Hoses and a mains lead from a cart plug into the left side of a cell sorter, and this part sets their connection plate back into the wall. From the front left corner on the bench, the 2 mm steel wall (outer face x = 0) has an opening at y 292–405, z 80–355, and the part sits behind it. The plate is 107 x 269 x 1.5 mm and held by M4 screws from outside at y = 365, z = 89 and 346. Behind it stand an outlet body of 32 x 25 at (y, z) = (368, 320), nuts 30 mm across corners at (368, 275) and (368, 227), one of 44 mm at (368, 160), and five of 17 mm at y = 324, z = 138 to 322. Couplings that reach 14 mm out of the plate must stay inside the wall's face, and 24 mm ones may pass it by 5 mm. The hose union at (368, 160) reaches 45 mm out and may pass it by 25 mm. Allow for a push or pull of 100 N; 200 a year.

The fittings' lengths set the depth. With the recess's floor 22 mm behind the wall's outer face, the plate's front is at 20.5 mm. The 14 mm couplings then end 6.5 mm inside the wall, and the 24 mm ones stand out by 3.5 mm. The hose union stands out by 24.5 mm.

A shallow pan gives this shape from one sheet: 2 mm DC01, cut by laser, with four sides folded on a brake. Their edges butt against the wall's back and are welded there. Inside, the pan is as wide and high as the opening, so no step is left at its edge.

The floor has a window of 85 x 240 mm for the nuts and the outlet's body. The 44 mm nut comes closest, 3 mm from its edge. What remains is a rim 12 to 18 mm wide on which the plate lies, so a push goes straight into steel.

A pull of 100 N on the outlet puts 100 x 231 / 257 = 90 N on the upper screw. On the small coupling at z = 322 it is worse: that lies 41 mm beside the screws, so the plate pries on its far edge, 37 mm beyond them, and the upper screw takes 100 x 233 / 257 x 78 / 37 = 191 N. Over the 8.78 mm² of an M4 thread this is only 22 MPa. Two M4 clinch nuts take the screws, so nobody has to hold a nut behind.

The part in CadQuery (millimetres):

```python
"""Service recess."""

import cadquery as cq

T = 2
CLINCH = {3: (4.2, 6.3, 1.5), 4: (5.4, 7.9, 2), 5: (6.4, 8.7, 2)}  # every thread in sheet is a clinch nut: its hole, body and height
NUT4 = CLINCH[4][0]
RECESS = 22
SERVICE = (292, 405, 80, 355)
SERVICE_SCREWS = [(365, 89), (365, 346)]


def block(y0, y1, z0, z1, x1):
    """A block from the back of the side panel to x1."""
    return cq.Workplane("XY").box(x1 - T, y1 - y0, z1 - z0, centered=False).translate((T, y0, z0))


def recess(y0, y1, z0, z1, deep=RECESS):
    """A pan welded behind a window of the side panel."""
    # flanges on the two y sides, inner bend radius T, ending short of the corners
    sides = block(y0 - T, y1 + T, z0 + T, z1 - T, deep + T).faces(">X").edges("|Z").fillet(2 * T)
    sides = sides.cut(block(y0, y1, z0 + T, z1 - T, deep).faces(">X").edges("|Z").fillet(T))

    # flanges at the bottom and the top
    ends = block(y0 + T, y1 - T, z0 - T, z1 + T, deep + T).faces(">X").edges("|Y").fillet(2 * T)
    ends = ends.cut(block(y0 + T, y1 - T, z0, z1, deep).faces(">X").edges("|Y").fillet(T))

    return sides.union(ends)


window = block(SERVICE[0] + 16, SERVICE[1] - 12, SERVICE[2] + 18, SERVICE[3] - 17, RECESS + T)
screws = (
    cq.Workplane("YZ", origin=(RECESS, 0, 0))
    .pushPoints(SERVICE_SCREWS)
    .circle(NUT4 / 2)
    .extrude(T)
)

result = recess(*SERVICE).cut(window).cut(screws)
```
